- Job: the mould-side half of a hollow column that carries a take-out robot's beam above an injection press. A matching half closes it at x = 0.
- Datum: centre of the column on the foot plate's upper face. x points toward the mould, y along the beam away from its overhang, z up.
- Foot plate: extends to x = 106. Bolt heads, 18 mm across, at x = 88 and y = -270, -27 and 216.
- Head plate: parallel, underside at z = 342, extends to x = 74. Bolt heads, 18 mm across flats, hang below it at x = 46, y = -362 and 123. The column's centre there is at y = -124.
- Load on the whole column: 4.8 kN m along the beam and 1.7 kN m across it. Tilt matters more than strength.
- The closed column must not trap air when heated.
- 400 a year.

The column has to move 124 mm sideways over 342 mm of height, a lean of 20°. I make this half a channel in 6 mm S235, laser-cut and folded twice with an 8 mm inside radius. No tooling is needed, and the steel welds readily to both plates.

The channel is 70 mm deep, which leaves 9 mm to the foot's bolt heads. Measured level it is 432 mm long, and it fits between the head's bolts. With both halves welded, the two moments give only about 8 and 5 MPa. The large section is there for stiffness: the column's tilt adds about 0.14 mm of sag 1.2 m out toward the mould, and as much again 2.0 m out along the beam. A gripper at both reaches sags about 0.28 mm from this tilt alone.

The web's ends are cut on the slope so that they lie on the plates. The flanges are cut square, which avoids bevelling and leaves a wedge of less than 5 mm for the weld to fill. A 44 x 8 mm slot near the top vents the column.

The part in CadQuery (millimetres):

```python
"""Riser front. Half of the leaning shell: a channel whose web is cut to a parallelogram.

Drawn with z along the column. Turned 20° about x, so that its top goes toward -y, it stands on the foot plate as in the brief.
"""

import math
import cadquery as cq

RISER_H = 342
RISER_LEAN = 20
RISER_W, RISER_L, RISER_WALL, RISER_BEND = 140, 432, 6, 8

lean = math.radians(RISER_LEAN)
half, outer, length = RISER_L / 2 * math.cos(lean), RISER_BEND + RISER_WALL, RISER_H / math.cos(lean)
flat = half - outer
rise, step = flat * math.tan(lean), half * math.tan(lean)

# The folded channel, open toward -x
base = cq.Workplane("XY", origin=(0, 0, -step))
inside = (
    base.box(RISER_W / 2 - RISER_WALL, 2 * (half - RISER_WALL), length + 2 * step, centered=(False, True, False))
    .edges("|Z and >X")
    .fillet(RISER_BEND)
)
channel = (
    base.box(RISER_W / 2, 2 * half, length + 2 * step, centered=(False, True, False))
    .edges("|Z and >X")
    .fillet(outer)
    .cut(inside)
)

# Side view: sloping ends across the web, square ends on the bends and flanges
side = (
    cq.Workplane("YZ")
    .polyline([
        (-half - 1, step), (-flat, step), (-flat, rise), (flat, -rise), (half + 1, -rise),
        (half + 1, length - step), (flat, length - step), (flat, length - rise),
        (-flat, length + rise), (-half - 1, length + rise),
    ])
    .close()
    .extrude(RISER_W, both=True)
)

vent = (
    cq.Workplane("YZ", origin=(0, 0, length))
    .transformed(rotate=(0, 0, -RISER_LEAN))
    .center(0, -14)
    .slot2D(44, 8)
    .extrude(RISER_W)
)

result = channel.intersect(side).cut(vent)
```
